Lower half of a wind generator's housing; 5,000 a year. Datum: shaft axis, underside at z = 0.

- Below: a steel plate, and from z = -3 down a tube of 42.8 mm bore.
- Stator: 130 ± 0.06 mm across, 30 ± 0.25 long, foot at z = 16.5, with a lug 5 wide and 1.5 proud. Its coils hang down to z = 5, from radius 40 to 60.3, and its star point to z = 6, from radius 35.4 out, but only between -107° and -13° from the x axis.
- Ball bearing 17 x 40 x 12, from z = 15 up.
- Turning drum round the bearing: recess 55 across, z = 16.5 to 29.5.
- Upper half: rim at z = 31.8, recess 142 H7 up to z = 36.9. A 3 mm gasket there is squeezed to 2.4.
- Four M5 screws on a 142 mm circle.
- Four 3 mm leads leave downward through an M16 x 1.5 gland; one is earth, on an M5 screw.

Loads: 1.05 kN radially and 70 N down on the bearing, 14 kN clamping the stator, 360 W of heat in storms. IP54; condensation must drain.

Heat, ribs and volume all point to die-cast aluminium, A380, with a 4 mm wall and a 3.5 mm floor. 

Thirty-two ribs reach in from the wall and are bored to 130.08 mm. They centre the stator, carry its heat outward, and leave gaps for its lug. Their ledge takes the clamping force. The rim becomes a 141.98 mm spigot that ends at z = 34.5, so the gasket has its 2.4 mm. Spigot, stator seat and bearing seat are cut in one chucking, because together they set the air gap.

The bearing's 47 mm boss stands inside the drum's recess. Under it a well, 41.5 mm wide and 16 deep, dips into the tube and holds the gland's thread. The leads enter it by a window that ends 5 mm below the bearing, so its seat stays closed all round. Two 3 mm drains lie below the gland's mouth. A boss on the floor takes the earth screw.

CAD program (build123d, mm):

```python
"""Lower housing."""

import functools
import math
from build123d import *

LEAD_IN = 0.5  # chamfer on seats and shaft ends
CASE_D, CASE_H, CASE_WALL, CASE_FLOOR = 145, 63, 4, 3.5  # wall and floor
CASE_DRAFT = 1
CORE_DRAFT = 2
PIN_DRAFT = 2.5
CASE_ROUND = 1
CAST_FILLET = 1.5
CAST_STOCK, CORE_STOCK = 0.5, 0.3  # left for machining on faces, and at the mouths of cored bores
SEAM_Z, SEAM_GAP = CASE_H / 2, 0.6  # the seam stays open, so that the screws clamp the stator between the halves' ledges
LOWER_LIP = SEAM_Z - SEAM_GAP / 2
REGISTER_D, REGISTER_H, REGISTER_PLAY, REGISTER_EDGE = 142, 3, 0.02, 0.3  # the lower half's spigot enters the upper half, and puts the bearings in line
REGISTER_TOP = SEAM_Z + REGISTER_H
ROOM_R = CASE_D / 2 - CASE_WALL
LOWER_CAST_H = REGISTER_TOP + CAST_STOCK
LOWER_RIM = Plane((0, 0, LOWER_CAST_H), x_dir=(1, 0, 0), z_dir=(0, 0, -1))
BOLTS, BOLT_PCD, BOLT_HOLE_D = 4, 142, 5.5
BOLT_THREAD = 5
BOLT_PITCH = 0.8
BOSS_D, BOSS_BLEND = 12.5, 6
BOLT_BORE_D = 9
BOSS_INNER_D = 10.5
SEAT_RIBS, SEAT_RIB_W, SEAT_RIB_R, SEAT_RIB_ROOT = 8, 3.5, 63, 2.5  # ribs that carry the stator and take its heat, from one boss to the next
SEAT_RIB_STEP = 360 / BOLTS / (SEAT_RIBS + 1)
GUSSETS, GUSSET_W, GUSSET_R, GUSSET_H = 6, 3.5, 37, 9  # round each bearing boss; they end short of the star point
WELL_D, WELL_DEPTH = 41.5, 16  # the leads' way out, under the lower bearing; it reaches into the neck
WINDOW_D, WINDOW_H, WINDOW_X, WINDOW_Z = 28.5, 7, 13, 3  # leads and condensate pass into the well through a DIN 850 cutter's slot, 5 below the bearing's seat
GLAND_THREAD, GLAND_PITCH, GLAND_THREAD_L, GLAND_BOSS_D = 16, 1.5, 8, 22.5  # EN 62444 M16 x 1.5
GLAND_TOP, GLAND_DRILL = GLAND_THREAD_L - WELL_DEPTH, GLAND_THREAD - GLAND_PITCH
DRAINS, DRAIN_D, DRAIN_R = 2, 3, 14.2  # open holes at the lowest point, below the gland's mouth: the housing drains and breathes into the sheltered neck
EARTH_R, EARTH_TURN, EARTH_BOSS_D, EARTH_Z = 32.5, 60, 10, 8  # the earth lead's boss, on the floor between two gussets
EARTH = Rot(0, 0, EARTH_TURN) * Pos(EARTH_R, 0, 0)
STATOR_D = 130
STACK_L = 30
LOWER_PLAY = 0.08
LOWER_STATOR_SEAT = STATOR_D + LOWER_PLAY
STACK_Z = SEAM_Z - STACK_L / 2
HEAD_OUT = 60
LOWER_BEARING, LOWER_BEARING_Z = (17, 24.4, 40, 12), 15  # 6203, greased for life: bore, inner ring, outside, width
LOWER_BEARING_TOP = LOWER_BEARING_Z + LOWER_BEARING[3]
BOSS_WALL = 3.5


def tan(degrees):
    return math.tan(math.radians(degrees))


def half_section(*corners):
    """A closed outline of (radius, height) corners on the XZ plane; a third number rounds its corner, or chamfers it if negative."""
    with BuildSketch(Plane.XZ) as section:
        with BuildLine():
            Polyline(*[corner[:2] for corner in corners], close=True)
        make_face()
        for r, z, size in (corner for corner in corners if len(corner) == 3):
            vertex = section.vertices().sort_by_distance((r, z))[0]
            if size > 0:
                fillet(vertex, size)
            else:
                chamfer(vertex, -size)
    return section.sketch


def drafted(sketch, height, angle):
    """A prism that stands on a sketch; its sides lean in by the angle, or out if that is negative."""
    with BuildPart() as prism:
        extrude(sketch, height, dir=(0, 0, 1))
        draft(prism.faces().filter_by(Plane.XY, reverse=True), Plane.XY, angle)
    return prism.part


def case_outline(inset):
    """The housing from above: a circle with four screw bosses."""
    with BuildSketch() as outline:
        Circle(CASE_D / 2 - inset)
        with PolarLocations(BOLT_PCD / 2, BOLTS):
            Circle(BOSS_D / 2 - inset)
        fillet(outline.vertices().filter_by(lambda v: abs(math.hypot(v.X, v.Y) - CASE_D / 2 + inset) < 0.01), BOSS_BLEND + inset)
    return outline.sketch


def room_outline():
    """The inside of the housing at its seam: four screw bosses, and the stator's ribs between them."""
    with BuildSketch() as outline:
        Circle(ROOM_R)
        with PolarLocations(BOLT_PCD / 2, BOLTS):
            Circle(BOSS_INNER_D / 2, mode=Mode.SUBTRACT)
        for k in range(SEAT_RIBS):
            with PolarLocations(SEAT_RIB_R, BOLTS, (k + 1) * SEAT_RIB_STEP):
                RectangleRounded(2 * (ROOM_R - SEAT_RIB_R), SEAT_RIB_W, CASE_ROUND, align=(Align.MIN, Align.CENTER), mode=Mode.SUBTRACT)
        fillet(outline.vertices().filter_by(lambda v: abs(math.hypot(v.X, v.Y) - ROOM_R) < 0.01), SEAT_RIB_ROOT)
    return outline.sketch


def cored(d, mouth, floor, angle=CORE_DRAFT):
    """The two corners of a cored bore that will be machined to d: drafted, with stock on its wall."""
    r = d / 2 - CORE_STOCK
    return (r, mouth), (r - abs(floor - mouth) * tan(angle), floor)


def case_half(height, ledge, edge, recess=0):
    """What both castings share, from their rim at z = 0 on: a drafted pot with screw bosses and a rounded edge, and ribs for the stator, stepped at the depth ledge."""
    pot, room = drafted(case_outline(0), height, CASE_DRAFT), drafted(room_outline(), height - CASE_FLOOR, CORE_DRAFT)
    (mouth, corner), (rim, step) = cored(LOWER_STATOR_SEAT, recess, ledge), cored(REGISTER_D, 0, recess, 2 * PIN_DRAFT)
    seat = half_section((0, 0), *([rim, (*step, CASE_ROUND)] if recess else []), mouth, (*corner, CASE_ROUND), (0, ledge))
    with BuildPart() as core:
        add(room)
        fillet(core.edges().group_by(Axis.Z)[-1], CASE_ROUND)
        revolve(seat, Axis.Z)
    with BuildPart() as half:
        add(pot)
        fillet(half.edges().group_by(Axis.Z)[-1], edge)
        add(core.part, mode=Mode.SUBTRACT)
    return half.part


def screw_core(rim, seat, bore_top=None):
    """The two tapered pins that meet in the middle of a screw boss; the outer one may carry the lead of a counterbore."""
    mouth, waist = cored(BOLT_HOLE_D, rim, (rim + seat) / 2, PIN_DRAFT)
    bore = cored(BOLT_BORE_D, bore_top, seat, 2 * PIN_DRAFT)[::-1] if bore_top else ()
    section = half_section((0, rim), mouth, waist, (mouth[0], seat), *bore, (0, bore_top or seat))
    with BuildPart() as pins:
        revolve(section, Axis.Z)
    return pins.part


def braced(section, boss, foot):
    """The round middle of a housing, with drafted gussets round its bearing boss; they rise from the plane foot, which lies in the metal."""
    with BuildSketch() as outline:
        with Locations((boss - 1, 0)):
            Rectangle(GUSSET_R - boss + 2, GUSSET_W, align=(Align.MIN, Align.CENTER))
    wall = drafted(outline.sketch, GUSSET_H + 1, 2 * CORE_DRAFT)
    with BuildPart() as web:
        add(wall)
        split(bisect_by=Plane((GUSSET_R, 0, 0), z_dir=(-GUSSET_H, 0, boss - 1 - GUSSET_R)))
    with BuildPart() as middle:
        revolve(section, Axis.Z)
        with Locations(foot):
            with PolarLocations(0, GUSSETS, 180 / GUSSETS):
                add(web.part)
        fillet(middle.edges(Select.NEW), CASE_ROUND)
    return middle.part


@functools.cache
def lower_casting():
    """The lower housing as it leaves the die."""
    boss, well, ledge, sump = LOWER_BEARING[2] / 2 + BOSS_WALL, WELL_D / 2, LOWER_BEARING_Z + CAST_STOCK, CASE_FLOOR - WELL_DEPTH
    slope, lap = tan(CORE_DRAFT), GUSSET_R + CASE_WALL
    (mouth, seat), (gland_mouth, gland_end) = cored(LOWER_BEARING[2], LOWER_BEARING_TOP, ledge, PIN_DRAFT), cored(GLAND_DRILL, GLAND_TOP, -WELL_DEPTH, 2 * CORE_DRAFT)
    # the bearing's boss, the well under it, and the gland's boss in the well's floor
    section = half_section(
        (lap, 0), (lap, CASE_FLOOR), (boss + (LOWER_BEARING_TOP - CASE_FLOOR) * slope, CASE_FLOOR, CAST_FILLET), (boss, LOWER_BEARING_TOP, CASE_ROUND),
        mouth, (*seat, CASE_ROUND), (well - CASE_FLOOR + ledge * slope, ledge), (well - CASE_FLOOR + sump * slope, sump, CASE_ROUND),
        (GLAND_BOSS_D / 2 + CORE_STOCK, sump, CASE_ROUND), (GLAND_BOSS_D / 2, GLAND_TOP, CASE_ROUND), gland_mouth, gland_end,
        (well - WELL_DEPTH * slope, -WELL_DEPTH, CAST_FILLET), (well, 0, CASE_ROUND))
    pot, pins = case_half(LOWER_CAST_H, REGISTER_TOP - STACK_Z, CASE_ROUND), screw_core(LOWER_CAST_H, 0)
    middle, (pin_mouth, pin_end) = braced(section, boss, Plane.XY.offset(CASE_FLOOR - 1)), cored(BOLT_THREAD - BOLT_PITCH, EARTH_Z, 0, 2 * CORE_DRAFT)
    earth_foot = EARTH_BOSS_D / 2 + (EARTH_Z - CASE_FLOOR) * 2 * slope
    earth_boss = half_section((0, CASE_FLOOR), (earth_foot, CASE_FLOOR), (EARTH_BOSS_D / 2, EARTH_Z, LEAD_IN), (0, EARTH_Z))
    earth_boss, earth_pin = (revolve(outline, Axis.Z) for outline in (earth_boss, half_section((0, EARTH_Z), pin_mouth, pin_end, (0, 0))))
    with BuildPart() as casting:
        with Locations(LOWER_RIM):
            add(pot)
        Hole(lap - 1)
        add(middle)
        with Locations(EARTH):
            add(earth_boss)
            fillet(casting.edges(Select.LAST).group_by(Axis.Z)[0], CASE_ROUND)
            add(earth_pin, mode=Mode.SUBTRACT)
        with PolarLocations(BOLT_PCD / 2, BOLTS):
            add(pins, mode=Mode.SUBTRACT)
    return casting.part


def seat_cut(d, mouth, floor, edge=LEAD_IN):
    """A bored seat with a lead-in, from its mouth to its shoulder."""
    return [(d / 2 + edge, mouth), (d / 2, mouth + math.copysign(edge, floor - mouth)), (d / 2, floor)]


REGISTER = ((REGISTER_D - REGISTER_PLAY) / 2 - REGISTER_EDGE, REGISTER_TOP), *[((REGISTER_D - REGISTER_PLAY) / 2, z) for z in (REGISTER_TOP - REGISTER_EDGE, LOWER_LIP)]

casting = lower_casting()
shoulder = half_section((CASE_D, REGISTER_TOP), *REGISTER, (CASE_D, LOWER_LIP))
stator_seat = half_section((HEAD_OUT, REGISTER_TOP), *seat_cut(LOWER_STATOR_SEAT, REGISTER_TOP, STACK_Z), (HEAD_OUT, STACK_Z))
bearing_seat = half_section((0, LOWER_BEARING_TOP), *seat_cut(LOWER_BEARING[2], LOWER_BEARING_TOP, LOWER_BEARING_Z), (0, LOWER_BEARING_Z))
with BuildPart() as housing:
    add(casting)
    split(bisect_by=Plane.XY.offset(REGISTER_TOP), keep=Keep.BOTTOM)
    revolve(shoulder, Axis.Z, mode=Mode.SUBTRACT)
    revolve(stator_seat, Axis.Z, mode=Mode.SUBTRACT)
    revolve(bearing_seat, Axis.Z, mode=Mode.SUBTRACT)
    Hole(GLAND_THREAD / 2)
    with BuildSketch(Plane.XY.offset(WINDOW_Z)):
        SlotCenterPoint((WINDOW_X / 2, 0), (WINDOW_X, 0), WINDOW_D)
    extrude(amount=WINDOW_H, mode=Mode.SUBTRACT)
    with PolarLocations(DRAIN_R, DRAINS):
        Hole(DRAIN_D / 2)
    with Locations(EARTH):
        Hole(BOLT_THREAD / 2)
    with PolarLocations(BOLT_PCD / 2, BOLTS):
        Hole(BOLT_HOLE_D / 2)

result = housing.part
```
